- Stiff core of a soft artificial hand; 1,500 a year.
- Datum: on the wrist thread's axis, 15 mm inside the wrist face. x runs toward the fingers, 10° from that axis toward the back of the hand; y toward the little finger; z toward the back.
- Holds a brass insert, 17 x 18 mm, flush with the face.
- Holds four finger wires at z 2.15, from (6.5, -13), (10, -5.5), (10, 5.5), (10, 13.5) toward knuckles at (80.5, -30), (81, -13.5), (75, 6), (67, 20.5).
- Holds the thumb wire at z -21.35, from (37.5, -31.5) toward (55.5, -48.5).
- Wires: 3.5 mm bare, 4.3 coated, rear ends turned down.
- Clamp plates over the wires take 2.2 mm tapping screws.
- Loads, 24 mm behind the knuckles: 200 N pull, 5 N m twist, 100 N toward the palm.
- Damp foam surrounds it and folds at the knuckles.

The 100 N load bends the core by about 5 N m where it leaves the wrist boss. A plain 3 mm plate, 33 mm wide there, would see 100 MPa, about all that moist PA6-GF30 bears. So I put a 2.5 mm rib under each finger wire and a spine on top, 14 mm high at the boss and running out 50 mm along. Injection moulding makes them in one shot round the insert, in a 22 mm boss that leaves 2.5 mm of wall.

The thumb wire lies far lower, so a skirt with two gussets carries a shelf 23.5 mm under the plate. Each turned-down wire end drops into a 3.7 mm hole, which fixes it lengthwise. Screw bosses end 0.1 mm below the coats, so the clamps squeeze them.

Plate and shelf end in 4 mm pads, rounded R3 toward the palm and R0.9 under the wires. The finger pad stops 19 to 20 mm short of the knuckles, clear of the folding foam. Foam grows through three 3.5 mm holes and locks there.

The part in FreeCAD (millimetres):

```python
"""Wrist block, drawn from the brief's datum."""

import math

import FreeCAD as App
import Part
from FreeCAD import Vector

DIGITS = ["thumb", "index", "middle", "ring", "little"]
FINGERS = DIGITS[1:]
INSERT_D, INSERT_L, INSERT_CHAMFER = 17, 18, 0.5
INSERT_GROOVE_D, INSERT_GROOVE_AT, INSERT_GROOVE_W = 15, 7, 3
SEAT_D = 14.2
PLATE_AT = 15
PLATE_RISE = 10
PLATE_T, PLATE_FROM, PLATE_W = 3, 0.5, 30
BOSS_D, BOSS_L, BOSS_TO = 22, 20, 7.5
CLOCK_W, CLOCK_DEPTH = 3, 2  # a notch in the boss, for the key that clocks the skeleton in the foam mould
GROOVES = {  # from each wire's hook to its knuckle
    "thumb": ((37.5, -31.5), (55.5, -48.5)),
    "index": ((6.5, -13), (80.5, -30)),
    "middle": ((10, -5.5), (81, -13.5)),
    "ring": ((10, 5.5), (75, 6)),
    "little": ((10, 13.5), (67, 20.5)),
}
GUIDE_L, GUIDE_T, GUIDE_H, GUIDE_DRAFT, GROOVE_PLAY = 7, 1.7, 2.7, 2, 0.1  # the walls on each side of a finger's wire; the thumb's lies between two bosses
EDGE_OFF = 3.2  # of the plate, from the outer grooves
NOSE_T, NOSE_R, LIP_R, NOSE_CORNER = 4, 3, 0.9, 4  # plate and shelf each end in a blunt pad: its radius toward the palm, under the wires, and seen from above
NOSE_BACK = {"thumb": 11.5, "index": 19, "middle": 20, "ring": 20, "little": 19}  # it ends this far behind a knuckle, clear of where the foam folds
NOSE_RIM, NOSE_SIDE = 1.5, 5  # it stands out ahead of the tie and behind it, and beside the outer grooves
SHELF_DROP, SKIRT_OFF, SKIRT_LEAN, SKIRT_R = 23.5, 6.5, 4, 1.5  # the thumb's shelf hangs on a skirt beside the index's groove
SKIRT_FROM, SKIRT_TO, GUSSET_IN = 22, 40, 2  # from the index's hook; a gusset at each end braces it against the middle finger's rib
GUSSET_LINE = [(-7, -24), (-4, -24), (1, -11), (16, -6)]
RIB_T, RIB_FILLET = 2.5, 0.8  # the block's other inside corners have the same radius, which isn't drawn
RIB_ROOT, RIB_END = (-4, 7), NOSE_T - 0.1  # where the outer ribs run into the boss; the depth at which all four run out into the nose
INNER_RIB_LINE = [(-11, -6), (1, -13.5), (18, -13.5), (30, -12)]  # under the middle and the ring finger's groove
OUTER_RIB_LINE = [(-6, -8), (4, -11), (12, -12), (30, -11.5)]
SPINE_LINE = [(-10, 14), (2, 14), (50, 0)]  # on top of the plate
KEY_HOLE_D, KEY_HOLES = 3.5, [(37.5, -14.5), (29, 10.5), (22, 10.5)]  # the foam grows through them
SCREW_BOSS_D = {"thumb": 5, "index": 6}
PILOT_D, LEAD_IN = 1.75, 0.3
HOOK_BOSS_D, HOOK_PLAY = 6.2, 0.2
HOOK_BOSS_L = {"thumb": 4.5, **dict.fromkeys(FINGERS, 7.5)}
DRAFT, PIN_DRAFT = 1, 0.6
WIRE_D = 3.5
COAT_D = 4.3
HOOK_R, HOOK_L = 4.5, {"thumb": 6.4, **dict.fromkeys(FINGERS, 7.5)}  # each cut end stays inside its boss
TIE_NIP = 0.1
TIE_W = {"thumb": 6.4, **dict.fromkeys(FINGERS, 12)}
THUMB_TIE_L, THUMB_SCREW_OFF = 15.2, 4.8
SCREW_L = 6.5
XZ = App.Placement(Vector(), App.Rotation(Vector(1, 0, 0), 90))
YZ = App.Placement(Vector(), App.Rotation(Vector(1, 1, 1), 120))
SOCKET = App.Placement(Vector(), App.Rotation(Vector(0, 1, 0), PLATE_RISE)) * App.Placement(Vector(-PLATE_AT, 0, 0), YZ.Rotation)  # the wrist face, as it lies in the block


def mean(points):
    return sum(points, Vector()) / len(points)


def narrowing(height, draft):
    """How far a drafted wall leans in over its height."""
    return height * math.tan(math.radians(draft))


def polygon(corners):
    return Part.makePolygon(corners + corners[:1])


def neighbours(corners):
    """Each corner of a closed outline, with the directions back and ahead along its sides."""
    for before, corner, after in zip(corners[-1:] + corners[:-1], corners, corners[1:] + corners[:1]):
        yield (before - corner).normalize(), corner, (after - corner).normalize()


def inset(corners, amount):
    """The corners of a counterclockwise outline whose sides have all moved in."""
    return [corner + (back + ahead) * (amount / ahead.cross(back).z) for back, corner, ahead in neighbours(corners)]


def rounded(corners, radii):
    """A closed outline with a radius for each corner; 0 leaves it sharp."""
    bends = []
    for (back, corner, ahead), radius in zip(neighbours(corners), radii):
        half = back.getAngle(ahead) / 2
        length = radius / math.tan(half)
        middle = corner + (back + ahead).normalize() * (radius / math.sin(half) - radius)
        bends.append((corner + back * length, middle, corner + ahead * length))
    edges = []
    for bend, following, radius in zip(bends, bends[1:] + bends[:1], radii):
        if radius:
            edges.append(Part.Arc(*bend).toShape())
        edges.append(Part.makeLine(bend[2], following[0]))
    return Part.Wire(edges)


def slot(start, end, width):
    along = (end - start).normalize() * (width / 2)
    side = Vector(-along.y, along.x, 0)
    return Part.Wire([
        Part.makeLine(start - side, end - side),
        Part.Arc(end - side, end + along, end + side).toShape(),
        Part.makeLine(end + side, start + side),
        Part.Arc(start + side, start - along, start - side).toShape(),
    ])


def drafted_slot(start, end, width, amount, draft):
    """It narrows away from its root, upward or downward."""
    rise = Vector(0, 0, amount)
    tip = slot(start + rise, end + rise, width - 2 * narrowing(abs(amount), draft))
    return Part.makeLoft([slot(start, end, width), tip], True, True)


def slab(outline, side, reach):
    """An outline seen from that side, extruded both ways."""
    solid = Part.Face(outline).extrude(Vector(0, 0, 2 * reach)).translated(Vector(0, 0, -reach))
    return solid.transformed(side.toMatrix())


def groove(digit):
    """On the floor of a wire's groove, under its knuckle: x toward the tip, z up."""
    hook, end = (Vector(*point) for point in GROOVES[digit])
    drop = Vector(0, 0, SHELF_DROP if digit == "thumb" else 0)
    return App.Placement(end - drop, App.Rotation(Vector(1, 0, 0), end - hook))


def hook_at(digit):
    return -math.dist(*GROOVES[digit])


def tie_at(digit):
    """The middle of its tie, along a groove."""
    return -NOSE_BACK[digit] - NOSE_RIM - TIE_W[digit] / 2


def spot(digit, along, across=0):
    """A place beside a groove, seen from above the plate."""
    place = groove(digit).multVec(Vector(along, across, 0))
    return Vector(place.x, place.y, 0)


def tie_row(along, past=0):
    """Across the four fingers' grooves, this far ahead of the tie's middle, and so far past the outer two."""
    return [spot(finger, tie_at(finger) + along, side * past) for finger, side in zip(FINGERS, (-1, 0, 0, 1))]


def screw_spots(digit):
    """One between each two fingers, and one on each side of the thumb."""
    if digit == "thumb":
        return [spot(digit, tie_at(digit), side * THUMB_SCREW_OFF) for side in (-1, 1)]
    return [mean(pair) for pair in zip(tie_row(0), tie_row(0)[1:])]


def tie_level(digit):
    return groove(digit).Base.z + COAT_D


def insert_room():
    """Knurled against turning, and grooved against pulling out. The knurl is drawn plain"""
    groove_to = INSERT_GROOVE_AT + INSERT_GROOVE_W
    profile = [
        (0, 0),
        (INSERT_D / 2, 0),
        (INSERT_D / 2, INSERT_GROOVE_AT),
        (INSERT_GROOVE_D / 2, INSERT_GROOVE_AT),
        (INSERT_GROOVE_D / 2, groove_to),
        (INSERT_D / 2, groove_to),
        (INSERT_D / 2, INSERT_L - INSERT_CHAMFER),
        (INSERT_D / 2 - INSERT_CHAMFER, INSERT_L),
        (0, INSERT_L),
    ]
    face = Part.Face(polygon([Vector(x, 0, z) for x, z in profile]))
    return face.revolve(Vector(), Vector(0, 0, 1), 360).transformed(SOCKET.toMatrix())


def clock_key():
    height = BOSS_D - SEAT_D
    key = Part.makeBox(CLOCK_W, height, CLOCK_DEPTH, Vector(-CLOCK_W / 2, (BOSS_D - height) / 2, 0))
    return key.transformed(SOCKET.toMatrix())


def under_step(depth, reach=150):
    """All that lies deeper than this under the stepped face that plate, skirt and shelf share."""
    lean = math.tan(math.radians(SKIRT_LEAN))
    edge = depth - SKIRT_OFF - depth * lean
    foot = edge - SHELF_DROP * lean
    step = [(reach, -depth), (edge, -depth), (foot, -SHELF_DROP - depth), (-reach, -SHELF_DROP - depth)]
    corners = [Vector(*point) for point in [*step, (-reach, -reach), (reach, -reach)]]
    bends = [SKIRT_R, PLATE_T] if depth else [PLATE_T, SKIRT_R]
    return slab(rounded(corners, [0, *bends, 0, 0, 0]), groove("index") * YZ, reach)


def plate():
    """The plate under the finger wires, with the skirt and the thumb's shelf."""
    skirt = [[spot("index", hook_at("index") + along, -off) for off in (EDGE_OFF, SKIRT_OFF + PLATE_T)] for along in (SKIRT_FROM, SKIRT_TO)]
    shelf = [(tie_at("thumb") + along, side * (THUMB_TIE_L / 2 - NOSE_RIM)) for along, side in ((-NOSE_RIM, -1), (0, -1), (0, 1))]
    corners = [
        Vector(PLATE_FROM, PLATE_W / 2, 0),
        Vector(PLATE_FROM, -PLATE_W / 2, 0),
        spot("index", hook_at("index") - EDGE_OFF, -EDGE_OFF),
        *skirt[0],
        *(spot("thumb", *point) for point in shelf),
        *skirt[1][::-1],
        *tie_row(NOSE_R, EDGE_OFF),
        spot("little", hook_at("little") - EDGE_OFF, EDGE_OFF),
    ]
    height = SHELF_DROP + PLATE_T + 1
    foot = [corner - Vector(0, 0, height) for corner in inset(corners, narrowing(height, PIN_DRAFT))]
    shell = Part.makeLoft([polygon(corners), polygon(foot)], True, True)
    return shell.common(under_step(0)).cut(under_step(PLATE_T))


def nose_outline(digit):
    """Of the pad under the palm tie, or under the thumb's."""
    ahead = TIE_W[digit] / 2 + NOSE_RIM
    if digit == "thumb":
        side = (THUMB_TIE_L + NOSE_RIM) / 2
        places = [(ahead, -side), (ahead, side), (-ahead, side), (-ahead, -side)]
        corners = [spot(digit, tie_at(digit) + along, across) for along, across in places]
    else:  # a band that follows the row of knuckles
        corners = tie_row(ahead, NOSE_SIDE) + tie_row(-ahead, NOSE_SIDE)[::-1]
    level = Vector(0, 0, groove(digit).Base.z)
    return rounded([corner + level for corner in corners], [NOSE_CORNER] * len(corners))


def nose(digit):
    """The pad under a tie. It is rounded all over, so that it cuts neither the foam nor a wire's coat."""
    top = groove(digit).Base.z
    pad = Part.Face(nose_outline(digit)).extrude(Vector(0, 0, -NOSE_T))
    for level, radius in ((top - NOSE_T, NOSE_R), (top, LIP_R)):
        pad = pad.makeFillet(radius, [edge for edge in pad.Edges if abs(edge.CenterOfMass.z - level) < 0.01])
    return pad


def ribs(line, strips, amount, side=XZ):
    """Drafted ribs that stand on the plate, or hang under it, as far as a line seen from that side. strips: from and to."""
    root = Vector(0, 0, -PLATE_T / 2)
    webs = [drafted_slot(start + root, end + root, RIB_T, amount, PIN_DRAFT) for start, end in strips]
    web = webs[0]
    for other in webs[1:]:
        web = web.fuse(other).removeSplitter()
    outline = [(line[0][0], -PLATE_T / 2), *line, (line[-1][0], -PLATE_T / 2)]
    return web.common(slab(polygon([Vector(*point) for point in outline]), side, 3 * PLATE_W))


def hook_room(digit):
    """A hole for a wire's hook, opened toward the groove for its bend."""
    bore, hook, height = WIRE_D + HOOK_PLAY, hook_at(digit), COAT_D / 2
    depth = HOOK_L[digit] + 0.5 - height
    hole = Part.makeCone(bore / 2, bore / 2 + narrowing(depth, PIN_DRAFT), depth, Vector(hook, 0, -depth))
    start = Vector(hook, 0, height - HOOK_R)
    bend = Part.Face(slot(start, start + Vector(HOOK_R - height, 0, 0), bore + LEAD_IN)).extrude(Vector(0, 0, HOOK_R + height))
    return hole.fuse(bend).transformed(groove(digit).toMatrix())


def guides(finger):
    """The two walls of a wire's groove, under the tie."""
    half = (GUIDE_L - GUIDE_T) / 2
    off = (COAT_D + GROOVE_PLAY + GUIDE_T) / 2
    root = Vector(0, 0, -0.5)
    walls = []
    for across in (-off, off):
        start, end = (spot(finger, tie_at(finger) + along, across) + root for along in (-half, half))
        walls.append(drafted_slot(start, end, GUIDE_T, 0.5 + GUIDE_H, GUIDE_DRAFT))
    return walls


def gussets():
    middle = groove("middle")
    across, normal = (place.Rotation.multVec(Vector(0, 1, 0)) for place in (groove("index"), middle))
    strips = []
    for along in (SKIRT_FROM + GUSSET_IN, SKIRT_TO - GUSSET_IN):
        start = spot("index", hook_at("index") + along, -SKIRT_OFF)
        length = (middle.Base - start).dot(normal) / across.dot(normal) - 0.01  # the round end stays just inside the rib's far side
        strips.append((start, start + across * length))
    return ribs(GUSSET_LINE, strips, -SHELF_DROP, groove("index") * YZ).common(under_step(PLATE_T - 1))


def rib(finger):
    """Under a groove, from the boss until it runs out into the nose."""
    hook, end = Vector(*GROOVES[finger][0]), spot(finger, tie_at(finger))
    if finger in ("middle", "ring"):
        line, points = INNER_RIB_LINE, [spot(finger, hook_at(finger) + INNER_RIB_LINE[0][0] - hook.x), end]
    else:
        line, points = OUTER_RIB_LINE, [Vector(RIB_ROOT[0], math.copysign(RIB_ROOT[1], hook.y), 0), hook, end]
    return ribs([*line, (end.x - RIB_T / 2, -RIB_END), (end.x + RIB_T, -RIB_END)], list(zip(points, points[1:])), -BOSS_D)


def ribbed_plate():
    """A rib under each finger's groove and a spine on top, rounded along their roots."""
    start = Vector(SPINE_LINE[0][0], 0, 0)
    end = mean([spot(finger, SPINE_LINE[-1][0] - GROOVES[finger][1][0]) for finger in ("middle", "ring")])
    ribbed = plate().fuse([rib(finger) for finger in FINGERS]).removeSplitter()
    ribbed = ribbed.fuse(ribs(SPINE_LINE, [(start, end)], BOSS_D)).removeSplitter()

    # the middle line of each root: a point and a direction
    lines = [(start, end - start)]
    for finger in FINGERS:
        lines.append((spot(finger, 0) - Vector(0, 0, PLATE_T), spot(finger, 1) - spot(finger, 0)))
    roots = [
        edge for edge in ribbed.Edges
        if edge.Length > PLATE_W / 2
        and any(all(vertex.Point.distanceToLine(*line) < RIB_T / 2 for vertex in edge.Vertexes) for line in lines)
    ]
    return ribbed.makeFillet(RIB_FILLET, roots)


def boss_end():
    """Above the plate the boss ends square to it, with draft."""
    outline = [(0, 0), (BOSS_TO, 0), (BOSS_TO - narrowing(BOSS_D, DRAFT), BOSS_D), (0, BOSS_D)]
    end = Part.makeCylinder(BOSS_D / 2, BOSS_TO, Vector(0, 0, BOSS_L)).transformed(SOCKET.toMatrix())
    return end.common(slab(polygon([Vector(*point) for point in outline]), XZ, BOSS_D))


def make_wrist_block():
    """Stiff from the stud to every tie."""
    down = Vector(0, 0, -1)
    block = ribbed_plate()
    for digit in ("index", "thumb"):
        block = block.fuse(nose(digit))
    boss = Part.makeCylinder(BOSS_D / 2, BOSS_L).transformed(SOCKET.toMatrix())
    block = block.fuse(boss).removeSplitter()
    block = block.fuse(boss_end()).removeSplitter()
    block = block.fuse(gussets()).removeSplitter()

    details = [wall for finger in FINGERS for wall in guides(finger)]
    for digit in DIGITS:
        root = groove(digit).multVec(Vector(hook_at(digit), 0, -PLATE_T / 2))
        length = HOOK_BOSS_L[digit] - PLATE_T / 2
        details.append(Part.makeCone(HOOK_BOSS_D / 2, HOOK_BOSS_D / 2 - narrowing(length, DRAFT), length, root, down))
    for digit in ("index", "thumb"):
        radius, height = SCREW_BOSS_D[digit] / 2, COAT_D - TIE_NIP
        for place in screw_spots(digit):
            root = place + Vector(0, 0, groove(digit).Base.z)
            details.append(Part.makeCone(radius, radius - narrowing(height, DRAFT), height, root))
    block = block.fuse(details).removeSplitter()

    block = block.cut([Part.makeCylinder(KEY_HOLE_D / 2, PLATE_T, Vector(x, y, -PLATE_T)) for x, y in KEY_HOLES])
    holes = [insert_room(), clock_key(), *(hook_room(digit) for digit in DIGITS)]
    for digit in ("index", "thumb"):
        for place in screw_spots(digit):
            top = place + Vector(0, 0, tie_level(digit) - TIE_NIP)
            sink = PILOT_D / 2 + LEAD_IN
            holes.append(Part.makeCylinder(PILOT_D / 2, SCREW_L, top, down))
            holes.append(Part.makeCone(sink, 0, sink, top, down))
    return block.cut(holes).removeSplitter()


result = make_wrist_block()
Part.show(result)
```
